- Joins a prosthetic hand to its forearm and lets it be turned by hand, with a click every 15°.
- Datum: the wrist axis and the forearm's end plane.
- Forearm side: a fixed metal sleeve of 45.4 mm bore, whose end stands 2.5 mm toward the hand. Three M3 screws come through it radially, 4.5 mm inside the forearm.
- Hand side: a hub on a 25 mm journal, with a flange 11.2 mm toward the hand. The flange has 24 dimples at 19.8 mm radius. A wave spring, 25 to 35 mm across and 1.2 mm high, presses on it.
- Between them: a plain bush 25 × 28 × 16.5 mm, its 35 mm flange 9 mm inside the forearm.
- Six M4 × 9 ball plungers act on the dimples. Two M2 screws at 20 mm radius hold a plug carrier on the forearm side.
- Loads: 80 N pull, 11 N m bending, 2.2 N m of holding torque.
- The forearm is 53 mm across here. 200 a year.

Almost all of the ring is round, so I turn it from 6061-T6 and anodise it. A spigot of 45.35 mm, 11.5 mm long, fits the sleeve and takes the 11 N m by its length, so the screws only stop it from sliding out and turning. Outside, a 52 mm band 7.5 mm wide lies just within the forearm's outline.

The 28 mm bore holds the bush. The six plungers stand in M4 threads right through the ring, opened to 4.2 mm for the first 7 mm from the rear, so they can be set with a screwdriver before the hand is fitted.

The plungers crowd the radial screws. I place those at 28°, 208° and 298°, at least 13° from any plunger. At 19.8 mm radius that is 4.5 mm between centres, against 3.6 mm for the two radii. The counterbores leave only 0.8 mm to the spigot's outside, and at its rear edge, where the 0.5 mm chamfer cuts in, 0.3 mm, which is the ring's thinnest wall.

The part in build123d (millimetres):

```python
"""Wrist ring."""

import math
from build123d import *

TAP = {1.6: (0.35, 1.25), 2: (0.4, 1.6), 2.5: (0.45, 2.05), 3: (0.5, 2.5), 4: (0.7, 3.3), 5: (0.8, 4.2), 6: (1, 5)}  # ISO coarse: pitch, tap drill
RING_D, RING_L, RING_LINE = 52, 10, 2.5
RING_SPIGOT, RING_SPIGOT_L, RING_BORE = 45.35, 9, 28  # seat of a 25 x 28 flanged bush
RING_SCREWS, RING_SCREW_Z = (208, 298, 28), 4.5
DETENT_R = 19.8
PLUNGERS = range(45, 360, 60)
CARRIER_SCREWS = (140, 320)
CARRIER_R = 20


def sin(degrees):
    return math.sin(math.radians(degrees))


def cos(degrees):
    return math.cos(math.radians(degrees))


def polar(radius, degrees):
    return radius * cos(degrees), radius * sin(degrees)


def radial(radius, angle, z):
    """A place on a cylinder about z, facing outward."""
    return Rot(0, 0, angle) * Pos(radius, 0, z) * Rot(0, 90, 0)


def turned(*profile):
    """A solid about z from its half section, (radius, z)."""
    with BuildPart() as piece:
        with BuildSketch(Plane.XZ):
            with BuildLine():
                Polyline(*profile, close=True)
            make_face()
        revolve(axis=Axis.Z)
    return piece.part


def cut(tool, *places):
    """Takes the tool out of the piece under way, at each place."""
    add([place * tool for place in places or [Location()]], mode=Mode.SUBTRACT)


def hole(d, depth, mouth=0.0, point=False):
    """A hole down from z = 0. mouth: the diameter of its 90 degree countersink; point: it ends in a drill's cone."""
    r, m = d / 2, max(mouth, d) / 2
    return turned((0, 0), (m, 0), *([(r, r - m)] if m > r else []), (r, -depth), (0, -depth - 0.6 * r * point))


def tap_drill_depth(d, depth):
    return round(depth + 2 * TAP[d][0], 1)


def tapped(d, depth):
    """A blind tapped hole with the rest of its tap drill."""
    r, core, end = d / 2, TAP[d][1] / 2, tap_drill_depth(d, depth)
    return turned((0, 0), (r, 0), (r, -depth), (core, -depth), (core, -end), (0, -end - 0.6 * core))


RING_OUTSIDE = [(RING_SPIGOT / 2 - 0.5, RING_SPIGOT_L), (RING_SPIGOT / 2, RING_SPIGOT_L - 0.5), (RING_SPIGOT / 2, -RING_LINE), (RING_D / 2, -RING_LINE), (RING_D / 2, -RING_L)]
RING_INSIDE = [(RING_BORE / 2, -RING_L), (RING_BORE / 2, RING_SPIGOT_L - 0.5), (RING_BORE / 2 + 0.5, RING_SPIGOT_L)]
RING_COUNTERBORE, PLUNGER_WAY = 7, 4.2
RING_SCREW_DEEP = 5.5
CARRIER_SCREW_DEEP = 6.2

with BuildPart() as ring:
    add(turned(*RING_OUTSIDE, *RING_INSIDE))
    for tool in (hole(PLUNGER_WAY, RING_COUNTERBORE, point=True), hole(4, RING_L + RING_SPIGOT_L)):
        cut(tool, *[Pos(*polar(DETENT_R, a), RING_SPIGOT_L) for a in PLUNGERS])
    cut(tapped(2, CARRIER_SCREW_DEEP), *[Pos(*polar(CARRIER_R, a), RING_SPIGOT_L) for a in CARRIER_SCREWS])
    cut(tapped(3, RING_SCREW_DEEP), *[radial(RING_SPIGOT / 2, a, RING_SCREW_Z) for a in RING_SCREWS])

result = ring.part
```
